Two check valves in a fork's damper each have a thin steel flap that lifts off a ported face. A stop must limit the lift and carry the flap's spring. Distances are from the ported face.

- An 8 mm guide stands out of the face. A clip or shoulder on it, 6.5 mm away, holds the stop.
- Flap: 16 mm outside, 0.3 mm thick, to lift 1.2 mm.
- Ports: 2.5 mm holes on a 6 mm radius. The stop must not cover them.
- Spring: 10.8 mm outside, 0.55 mm wire, 5.6 mm long when fitted, under 1 N.
- The surrounding tube has a 20 mm bore, through which the oil must pass.
- Clean damper oil; no loose burrs.
- 60,000 a year.

At 60,000 small round parts a year, free-cutting brass C360 on a bar lathe is the quick way. Tumbling then removes the burrs. The loads are only the spring and the flap's knock.

The length follows from the lift: 6.5 − 0.3 − 1.2 = 5.0 mm. The flap lands flat on the end of the sleeve.

The sleeve is 9.4 mm outside. The ports begin at 9.5 mm, so it stays just inside them. It also guides the spring, whose inside is 9.7 mm. With an 8.2 mm bore it slides over the guide and has a 0.6 mm wall.

At the far end a flange 12 mm across and 0.6 mm thick carries the spring, which leaves exactly 5.6 mm up to the closed flap. In the 20 mm tube the flange leaves 4 mm all round for oil.

The model, in FreeCAD:

```python
"""Flap stop, flange down: Z = 0 is its seat on the clip or shoulder, and the ported face lies at Z = 6.5."""

import FreeCAD as App
import Part
from FreeCAD import Vector

GUIDE_D = 8
GUIDE_L = 6.5
FLAP_T = 0.3
FLAP_LIFT = 1.2
FLAP_STOP_D, FLAP_STOP_FLANGE_D, FLAP_STOP_FLANGE_H, FLAP_STOP_L = 9.4, 12, 0.6, GUIDE_L - FLAP_T - FLAP_LIFT
FLAP_BORE = GUIDE_D + 0.2

flange = Part.makeCylinder(FLAP_STOP_FLANGE_D / 2, FLAP_STOP_FLANGE_H)
sleeve = Part.makeCylinder(FLAP_STOP_D / 2, FLAP_STOP_L)
bore = Part.makeCylinder(FLAP_BORE / 2, FLAP_STOP_L + 2, Vector(0, 0, -1))

result = flange.fuse(sleeve).cut(bore).removeSplitter()
Part.show(result)
```
